Please design the fixed base of a floor-standing robot arm; we need 400 a year. Heights are from the bed, distances from the vertical turning axis.

- Bed: four M12 bolts on a 250 mm square; stay within 350 mm square, apart from the rear connection space.
- Turning drive: flange Ø195 × 16 seated at 288, with 18 M6x30 screws on Ø180. Its body is Ø160, its motor Ø146, and it hangs 145 below the seat. It goes in from above and needs an oil-tight joint.
- The turning link above starts at 292, Ø296.
- Rear: a 168 × 178 connector plate, centred 98 high, seats 219 behind the axis. It needs a 140 × 150 opening and six M4 threads, at ±77 across and 0 or ±82 up from its centre.
- End stop at the rear: foot 30 × 73, from height 205 up, seated 135 from the axis with M8 screws at 214 and 236. It brings 4.7 kN sideways.
- Floor: a Ø256 × 3 plate closes the column from below. Its upper face seats 9 above the bed, with four M4 screws on Ø242.
- Earth: the base's own earth wire needs an M5 thread, within reach through the rear opening.

Loads are 755 N m of turning torque and about 960 N m of tilt. Cables need room below the motor. Indoor, dry.

A hollow column with a side box, 400 times a year, suits a sand casting in A356 round one core. The core's prints leave through the drive's bore, the floor and the rear opening.

The column is 7 mm thick and tapers for draft. Above the box, 960 N m stresses it by only 960,000 / (π × 143² × 7) = 2 MPa, so strength doesn't set that wall. The deck is 16 mm thick, because the M6 screws reach 14 mm into it; five 6 mm ribs brace it from below. An O-ring seat surrounds the bore.

With the arm over one corner, tilt pulls the opposite anchor bolt with 960 / (0.25 × √2) = 2.7 kN. The 22 mm foot rises to 30 mm pads at the bolts, spot-faced for the heads. Two sides carry milled datum pads 155 from the axis for alignment.

The stop's foot is keyed in a milled pocket, so its sides take the blow instead of the screws. The 180 mm wide box stands 5 mm clear of the bed, so only the foot bears.

The part in CadQuery (millimetres):

```python
"""Base."""

import cadquery as cq

DRAFT, STOCK, LEAD_IN = 1, 3, 0.5
PRINT = 28  # core prints
MILLED_PLAY = 0.12  # a larger seat is circled with an end mill and needs this room
CORD_SEAT = 1.2
MARK_D, MARK_DEPTH, MARK_OFF = 3, 3, 8  # zero marks, a hole on each side of a joint's seam

GEAR_FLANGE, GEAR_BODY = 195, 160
GEAR_BOLTS = (180, 18, 6)  # circle, count, thread
FOOT, FOOT_T, FOOT_R, FOOT_PAD_Z, FOOT_BOLTS = 307, 22, 26, 30, 250
DATUM, DATUM_STRIP, DATUM_PAD, DATUM_PAD_X, DATUM_STOCK, DATUM_BEVEL = 155, 242, 24, 106, 2.5, 5
COLUMN_R, COLUMN_FOOT_R, BASE_TOP, BASE_WALL, BASE_DECK = 146.6, 151, 288, 7, 16  # the column tapers for its draft
BOX_X = 219
BOX_W = 180
BOX_TOP = 192
BOX_LOW = 5
PANEL_W, PANEL_H, PANEL_Z, PANEL_WINDOW = 168, 178, 98, (140, 150)
PANEL_TAP = ((4, 7), (3.3, 9.1))  # diameter and depth of the thread and of its core
FLOOR_D = 256
FLOOR_SUNK = 9
FLOOR_OPENING = 228
FLOOR_RIM = 17
STOP_X = 135
STOP_T = 34
STOP_Z = 205
STOP_FOOT, STOP_CORNER, STOP_BOLTS_Z, STOP_BOSS = (73, 30), 6, (214, 236), 14
EARTH_LUG_AT, EARTH_LUG, EARTH_SPOT_D = (180, 56, 95), (14, 16), 26  # the base's own earth, behind the panel's window


def slab(w, h, r):
    """A rectangle with rounded corners."""
    return cq.Sketch().rect(w, h).vertices().fillet(r)


def shape_of(points):
    """A face through (x, y) points; a third number rounds that corner."""
    face = cq.Sketch().polygon([p[:2] for p in (*points, points[0])])
    for p in points:
        if len(p) > 2:
            face = face.reset().vertices(cq.selectors.NearestToPointSelector((p[0], p[1], 0))).fillet(p[2])
    return face.reset()


def spun(points, at=(0, 0)):
    """The solid that (radius, z) points sweep about an upright axis."""
    plane = cq.Plane(origin=(at[0], at[1], 0), xDir=(-1, 0, 0), normal=(0, 1, 0))
    return cq.Workplane(plane).placeSketch(shape_of(points)).revolve(360, (0, 0, 0), (0, 1, 0))


def datum_pad(width):
    """It stands on the foot's -Y side. Its top and ends are bevelled, so that the cut face leaves no square edge."""
    return (
        cq.Workplane("XY", origin=(0, 6 - DATUM - DATUM_STOCK, -STOCK))
        .rect(width + 2 * (DATUM_BEVEL - DATUM_STOCK), 12)
        .extrude(FOOT_T + STOCK, taper=DRAFT)
        .faces("<Y").edges("not <Z").chamfer(DATUM_BEVEL)
    )


def base_skin():
    parting = (0, 0, -STOCK)
    foot = cq.Workplane("XY", origin=parting).rect(FOOT + 20, FOOT + 20).extrude(FOOT_T + STOCK)
    for x in (-FOOT_BOLTS / 2, FOOT_BOLTS / 2):
        for y in (-FOOT_BOLTS / 2, FOOT_BOLTS / 2):
            foot = foot.union(spun([(0, 0), (44, 0), (44, FOOT_T), (27, FOOT_PAD_Z), (0, FOOT_PAD_Z)], (x, y)))
    foot = foot.union(spun([(0, 0), (COLUMN_FOOT_R + 12, 0), (COLUMN_FOOT_R + 12, FOOT_T), (COLUMN_FOOT_R - 0.5, FOOT_T, 6),
                            (COLUMN_FOOT_R - 2, FOOT_T + 10), (0, FOOT_T + 10)]))
    foot = foot.intersect(
        cq.Workplane("XY", origin=parting)
        .placeSketch(slab(FOOT, FOOT, FOOT_R))
        .extrude(FOOT_PAD_Z + 2 * STOCK, taper=DRAFT)
    )

    box = (
        cq.Workplane("XY", origin=(BOX_X + 2 * STOCK - 70, 0, -STOCK))
        .rect(140, BOX_W)
        .extrude(BOX_TOP + STOCK, taper=DRAFT)
        .edges("not <Z").fillet(4)
    )

    # the seam between the column and the box is rounded
    skin = (
        spun([(0, -STOCK), (COLUMN_FOOT_R, -STOCK), (COLUMN_R, BASE_TOP + STOCK), (0, BASE_TOP + STOCK)])
        .union(box)
        .edges(cq.selectors.BoxSelector((100, -100, 0), (150, 100, 200)))
        .fillet(10)
        .union(foot)
        .union(datum_pad(DATUM_STRIP).rotate((0, 0, 0), (0, 0, 1), -90))
    )
    for x in (-DATUM_PAD_X, DATUM_PAD_X):
        skin = skin.union(datum_pad(DATUM_PAD).translate((x, 0, 0)))
    return skin


def base_room():
    deck, inner, recess = BASE_TOP - BASE_DECK, COLUMN_R - BASE_WALL, FLOOR_D / 2 + 1 - STOCK
    room = spun([(0, -STOCK - PRINT), (recess - 3, -STOCK - PRINT), (recess, -STOCK), (recess, FLOOR_SUNK - STOCK), (FLOOR_OPENING / 2, FLOOR_SUNK - STOCK),
                 (FLOOR_OPENING / 2, FLOOR_RIM), (COLUMN_FOOT_R - BASE_WALL, FLOOR_RIM, 8),
                 (inner, deck, 12), (GEAR_BODY / 2 - STOCK, deck), (GEAR_BODY / 2 - STOCK, BASE_TOP + STOCK),
                 (GEAR_BODY / 2 - STOCK - 3, BASE_TOP + STOCK + PRINT), (0, BASE_TOP + STOCK + PRINT)])
    room = room.union(
        cq.Workplane("YZ", origin=(BOX_X - 12, 0, PANEL_Z - 0.5))
        .placeSketch(slab(BOX_W - 21, PANEL_H - 7, 14))
        .extrude(-120)
    )
    room = room.union(
        cq.Workplane("YZ", origin=(BOX_X - 20, 0, PANEL_Z))
        .placeSketch(slab(*PANEL_WINDOW, 12))
        .extrude(30)
    )

    stop_boss = (
        cq.Workplane("YZ", origin=(STOP_X - STOP_BOSS, 0, STOP_Z + STOP_FOOT[0] / 2))
        .placeSketch(slab(STOP_FOOT[1] + 16, STOP_FOOT[0] + 16, 6))
        .extrude(40, taper=-10)
    )
    x, y, z = EARTH_LUG_AT
    reach = BOX_W / 2 - y + EARTH_LUG[1] / 2
    earth_lug = (
        cq.Workplane("YZ", origin=(x - EARTH_LUG[0], y + (reach - EARTH_LUG[1]) / 2, z))
        .placeSketch(slab(reach, EARTH_LUG[1], EARTH_LUG[1] / 2 - 1))
        .extrude(EARTH_LUG[0] + STOCK)
    )
    room = room.cut(stop_boss).cut(earth_lug)

    rib = (
        cq.Workplane("XZ")
        .polyline([(GEAR_FLANGE / 2 + 4, deck + 1), (COLUMN_R, deck + 1), (COLUMN_R, deck - 110)])
        .close()
        .extrude(3, both=True)
    )
    for turn in (60, 120, 180, 240, 300):  # ribs under the deck
        room = room.cut(rib.rotate((0, 0, 0), (0, 0, 1), turn))
    return room


base = base_skin().cut(base_room())

# the machined faces: top, bottom, panel and datums
base = base.intersect(
    cq.Workplane("XY")
    .box(DATUM + BOX_X, 2 * DATUM, BASE_TOP, centered=False)
    .translate((-DATUM, -DATUM, 0))
)

# the box stands clear of the bed
base = base.cut(
    cq.Workplane("XY", origin=(FOOT / 2, 0, 0)).box(100, 2 * BOX_W, BOX_LOW, centered=(False, True, False))
)

# stop pocket and its screws
base = base.cut(
    cq.Workplane("YZ", origin=(STOP_X, 0, STOP_Z + STOP_FOOT[0] / 2))
    .placeSketch(slab(STOP_FOOT[1] + 0.1, STOP_FOOT[0] + 0.1, STOP_CORNER - 0.5))
    .extrude(STOP_T)
)
base = base.cut(
    cq.Workplane("YZ", origin=(STOP_X, 0, 0))
    .pushPoints([(0, z) for z in STOP_BOLTS_Z])
    .circle(8 / 2)
    .extrude(-STOP_BOSS)
)

# O-ring seat, reducer bore and reducer screws
base = base.cut(cq.Workplane("XY", origin=(0, 0, BASE_TOP)).circle((GEAR_BODY + 4) / 2).extrude(-CORD_SEAT))
bore_r, bore_z = (GEAR_BODY + MILLED_PLAY) / 2, BASE_TOP - CORD_SEAT
base = base.cut(spun([(0, bore_z), (bore_r + LEAD_IN, bore_z), (bore_r, bore_z - LEAD_IN),
                      (bore_r, bore_z - BASE_DECK - 2), (0, bore_z - BASE_DECK - 2)]))
base = base.cut(
    cq.Workplane("XY", origin=(0, 0, BASE_TOP))
    .polarArray(GEAR_BOLTS[0] / 2, 15, 360, GEAR_BOLTS[1])
    .circle(GEAR_BOLTS[2] / 2)
    .extrude(-BASE_DECK)
)

# floor recess and floor screws
base = base.cut(cq.Workplane("XY").circle((FLOOR_D + 2) / 2).extrude(FLOOR_SUNK))
base = base.cut(
    cq.Workplane("XY", origin=(0, 0, FLOOR_SUNK))
    .polarArray((FLOOR_D - 14) / 2, 45, 360, 4)  # clear of the way into the box, where the rim is thin
    .circle(4 / 2)
    .extrude(FLOOR_RIM - FLOOR_SUNK)
)

# anchor holes and their spot faces
base = base.cut(cq.Workplane("XY").rarray(FOOT_BOLTS, FOOT_BOLTS, 2, 2).circle(14 / 2).extrude(FOOT_PAD_Z))
base = base.cut(
    cq.Workplane("XY", origin=(0, 0, FOOT_PAD_Z)).rarray(FOOT_BOLTS, FOOT_BOLTS, 2, 2).circle(26 / 2).extrude(-1)
)

# panel screws
for d, depth in PANEL_TAP:
    base = base.cut(
        cq.Workplane("YZ", origin=(BOX_X, 0, PANEL_Z))
        .rarray(PANEL_W - 14, (PANEL_H - 14) / 2, 2, 3)
        .circle(d / 2)
        .extrude(-depth)
    )

# earth spot face and earth screw
base = base.cut(cq.Workplane("YZ", origin=EARTH_LUG_AT).circle(EARTH_SPOT_D / 2).extrude(STOCK + 1))
base = base.cut(cq.Workplane("YZ", origin=EARTH_LUG_AT).circle(5 / 2).extrude(-EARTH_LUG[0]))

# J1 mark
base = base.cut(
    cq.Workplane("XZ", origin=(0, COLUMN_R + 1, BASE_TOP - MARK_OFF)).circle(MARK_D / 2).extrude(MARK_DEPTH + 1)
)

result = base
```
